Each arm of a folding drone turns on a fixed pin, which also carries the spring stack that holds the arm open or shut. Heights run from the face on which the arm turns.

- **Frame:** a plastic ledge can take a pocket 1.8 mm deep and up to 12 mm long. The turning face stands 0.2 mm above the ledge. One M1.6 x 3 screw comes from behind through 1.3 mm of plastic, 6.1 mm from the axis.
- **Arm:** its parts turn on a 3.7 mm bore up to 1.9 mm.
- **Sliding cam:** from 2.2 mm upward a cam must slide 0.5 mm along the pin but not turn. It passes on 0.06 N m.
- **End:** a cap with a 3.66 mm socket sits on the pin's end at 10 mm. An M1.6 screw reaches 3.3 mm into the pin and holds 36 N of spring force.
- **Landing:** up to 117 N sideways at 9.6 mm.
- **Life and number:** 3,000 folds, greased; 400,000 a year.

A pin pressed into a separate plate could work loose under the sideways load, so pin and plate are one piece. At 400,000 a year metal injection moulding gives the flats and the plate's outline without milling. Stainless steel 420 is hardened afterwards against wear.

The pin is 3.6 mm across and stays round up to 1.7 mm, where the arm turns. Above that, two flats 2.6 mm apart guide the sliding cam and stop it turning. If the pin had to take the landing alone, the bending moment where the flats begin would be 117 × 7.9 = 924 N mm. On 3.3 mm³ that is 280 MPa, well within hardened 420.

The plate is 2 mm thick. The screw enters it by 3 − 1.3 = 1.7 mm, so its tip stays below the turning face. The plate narrows from a 2.8 mm radius at the pin to 2 mm round the screw, and this long shape keys it in the pocket. Both threads are tapped before hardening. The one in the end is 3.8 mm deep for the 3.3 mm of screw.

CAD program (CadQuery, mm):

```python
"""Hinge pin."""

import math
import cadquery as cq

M16 = 1.6
PIN_D = 3.6
PIN_FLATS = 2.6
PIN_LONG = 10
PLATE_T = 2
PLATE_ARM = 6.1
PLATE_R = (2.8, 2)
CAM_Z = 0.9


def turned(points):
    """A half section (radius, z) revolved about z."""
    return cq.Workplane("XZ").polyline(points).close().revolve(360, (0, 0), (0, 1))


def plate_plan():
    """Hinge plate: a hub on the axis and an eye for its screw."""
    hub, eye = PLATE_R
    taper = math.asin((hub - eye) / PLATE_ARM)
    s, c = math.sin(taper), math.cos(taper)
    return (
        cq.Workplane("XY")
        .moveTo(hub * s, -hub * c)
        .lineTo(PLATE_ARM + eye * s, -eye * c)
        .threePointArc((PLATE_ARM + eye, 0), (PLATE_ARM + eye * s, eye * c))
        .lineTo(hub * s, hub * c)
        .threePointArc((-hub, 0), (hub * s, -hub * c))
        .close()
    )


PIN_THREAD = 3.8

plate = plate_plan().moveTo(PLATE_ARM, 0).circle(M16 / 2).extrude(-PLATE_T)
pin = turned([(0, 0), (PIN_D / 2, 0), (PIN_D / 2, PIN_LONG - 0.3), (PIN_D / 2 - 0.3, PIN_LONG), (0, PIN_LONG)])
flats = (
    cq.Workplane("XY", origin=(0, 0, CAM_Z + 0.8))
    .pushPoints([(side * (PIN_FLATS / 2 + 1), 0) for side in (1, -1)])
    .box(2, 4, PIN_LONG, centered=(True, True, False))
)
thread = cq.Workplane("XY", origin=(0, 0, PIN_LONG)).circle(M16 / 2).extrude(-PIN_THREAD)
drill = turned([(0, PIN_LONG), (0.625, PIN_LONG), (0.625, PIN_LONG - PIN_THREAD - 0.8), (0, PIN_LONG - PIN_THREAD - 1.175)])

result = plate.union(pin).cut(flats).cut(thread).cut(drill)
```
